- Where: one at each end of a servo motor's magnet rotor, turning at 3,000 rpm.
- What for: gives metal to drill away when the rotor is balanced, and backs the ends of the bonded magnets.
- Shaft seat: 16.04 mm, ground. At the front a 19 mm collar stops the ring; the rotor core begins 2.5 mm behind that collar. At the rear 7.7 mm of shaft is free.
- Core: ten flats, 28.2 mm across. Magnets on them reach a diameter of 34.2 mm.
- Stator bore around it: 35.2 mm.
- The ring must not lead magnetic flux from one magnet to the next.
- Needed: 20,000 a year.

Steel would short-circuit the magnets at their ends, so the ring is brass. C360 turns and drills cleanly, and a plain ring comes off bar stock in one lathe cycle.

The bore is 16.00 mm, which gives a 0.04 mm press on the shaft and needs no other fastening. The thickness is 2.5 mm, set by the collar and the core; the same ring fits the open rear end.

An outside of 33 mm, less its chamfer, backs 2.1 mm of the magnets' 3 mm thickness, yet stays inside their outer diameter and leaves 1.1 mm to the stator. The metal also lies far out, where balancing needs it: a flat-bottomed 3 mm hole 2 mm deep removes 0.12 g, which at a radius of 13 mm corrects 1.6 g mm. It takes a flat-ended cutter: an ordinary drill's point is 0.9 mm long and would run through the ring into the core.

Chamfers of 0.3 mm lead the ring onto the shaft and take off the burrs.

CAD program (build123d, mm):

```python
"""Balance ring."""

from build123d import *

CORE_SEAT_D = 16
BALANCE_D, BALANCE_T = 33, 2.5


def lathe_section(points):
    """The half section through (radius, z) points; a third number rounds that corner."""
    return Plane.XZ * outline(points)


def outline(points):
    with BuildSketch() as sketch:
        with BuildLine():
            Polyline(*[point[:2] for point in points], close=True)
        make_face()
        for radius in {point[2] for point in points if len(point) > 2}:
            spots = [Vector(point[:2]) for point in points if point[2:] == (radius,)]
            fillet([v for v in sketch.vertices() if any((Vector(v) - spot).length < 1e-5 for spot in spots)], radius)
    face = sketch.sketch.face()
    return face if face.normal_at().Z > 0 else -face


def ring_section(bore, outside, start, end):
    return lathe_section([(bore / 2, start), (outside / 2, start), (outside / 2, end), (bore / 2, end)])


BALANCE_EDGE = 0.3
bore = CORE_SEAT_D
outside = BALANCE_D
length = BALANCE_T
edge = BALANCE_EDGE

with BuildPart() as sleeve:
    revolve(ring_section(bore, outside, 0, length), Axis.Z)
    if edge:
        chamfer(sleeve.edges().filter_by(GeomType.CIRCLE), edge)

result = sleeve.part
```
